- Front window of a robot's control panel: lit digits must show through it, and the circuit boards behind must not.
- Datum: the robot's upright axis, at the panel's mid height.
- Housing: a round plastic wall, 175.8 mm in outside radius here, leaning in by 0.6° toward the top. It has a rebate 161 × 62 mm with 10.5 mm corners, 1.5 mm deep, round a 154 × 55 mm opening.
- Six soft keys, 10.4 mm across, come through at x ±67, at heights -18, 0 and +18.
- This part also carries the key board. The board is 148 × 52 mm; its front is a flat plane 148 mm from the axis, with 3.2 mm holes at x ±54, height ±21.
- Digits stand in the middle, on a second board whose face is 164.6 mm from the axis.
- Sprayed and wiped daily; poked by hirers.
- 600 a year.

Curved to the wall and carrying a board, the lens has to be moulded; a cut sheet would need bending and glued pillars. Smoked polycarbonate lets bright digits through, hides the boards and takes hard poking.

It's 160 × 61 mm, so a 0.5 mm gap runs round it in the rebate, and it overlaps the opening by 3 mm for the glue that seals it. At 2 mm thick in a 1.5 mm rebate, it stands 0.5 mm proud.

Four bosses reach back from the curved lens to the flat board, nearly 18 mm. They have 2.3 mm pilots for 2.9 mm screws driven from behind, so the front has no screws to collect dirt. Panel and boards go in as one unit.

Six 11 mm holes give the keys 0.3 mm all round.

The model, in OpenSCAD:

```openscad
/*
Panel lens.

The origin is on the robot's upright axis, at the floor: the panel's mid height is at z = 455, and its front looks toward -y.
Bearings are in degrees from -y toward +x.
*/

$fn = 96;
eps = 0.01;

WALL = 3;
DRAFT = tan(0.6);  // the housing's wall leans in by this toward the top

HOUSING_R = 176.5;
HOUSING_Z = [390, 536];
PANEL_W = 160;
PANEL_Z = 455;
PANEL_H = 61;
PANEL_R = 10;
LENS_T = 2;
KEY_D = 11;
KEYS = [for (x = [-67, 67], z = [18, 0, -18]) [x, PANEL_Z + z]];
PANEL_BOARD_Y = -148;
PANEL_HOLES = [54, 21];

function housing_radius(z) = HOUSING_R - (z - HOUSING_Z[0]) * DRAFT;

// Stands a drawing in (x, z) upright; its height goes toward -y.
module upright() {
    rotate([90, 0, 0]) children();
}

// A cylinder from z0 to z1, or a cone that is end_d across at z1.
module rod(d, z0, z1, end_d = undef) {
    translate([0, 0, z0])
        cylinder(h = z1 - z0, d1 = d, d2 = is_undef(end_d) ? d : end_d);
}

// A layer of the housing's wall round the panel, between two bearings.
module housing_skin(out, inside, arc = [-40, 40]) {
    rotate([0, 0, arc[0] - 90])
        rotate_extrude(angle = arc[1] - arc[0], $fn = 720)
            polygon([for (p = [[410, inside], [410, out], [500, out], [500, inside]])
                [housing_radius(p[0]) + p[1], p[0]]]);
}

module panel() {
    translate([0, PANEL_Z])
        offset(r = PANEL_R)
            square([PANEL_W - 2 * PANEL_R, PANEL_H - 2 * PANEL_R], center = true);
}

module bosses() {
    intersection() {
        upright()
            for (i = [-1, 1], j = [-1, 1])
                translate([i * PANEL_HOLES[0], PANEL_Z + j * PANEL_HOLES[1], 0])
                    difference() {
                        rod(6, -PANEL_BOARD_Y, 172, end_d = 6.6);
                        rod(2.3, -PANEL_BOARD_Y - eps, 16 - PANEL_BOARD_Y, end_d = 2);
                    }
        housing_skin(-0.5, -60);
    }
}

difference() {
    union() {
        intersection() {
            housing_skin(LENS_T - WALL / 2, -WALL / 2);
            upright() translate([0, 0, 140]) linear_extrude(50) panel();
        }
        bosses();
    }
    upright()
        for (p = KEYS)
            translate(p) rod(KEY_D, 150, 180);
}
```
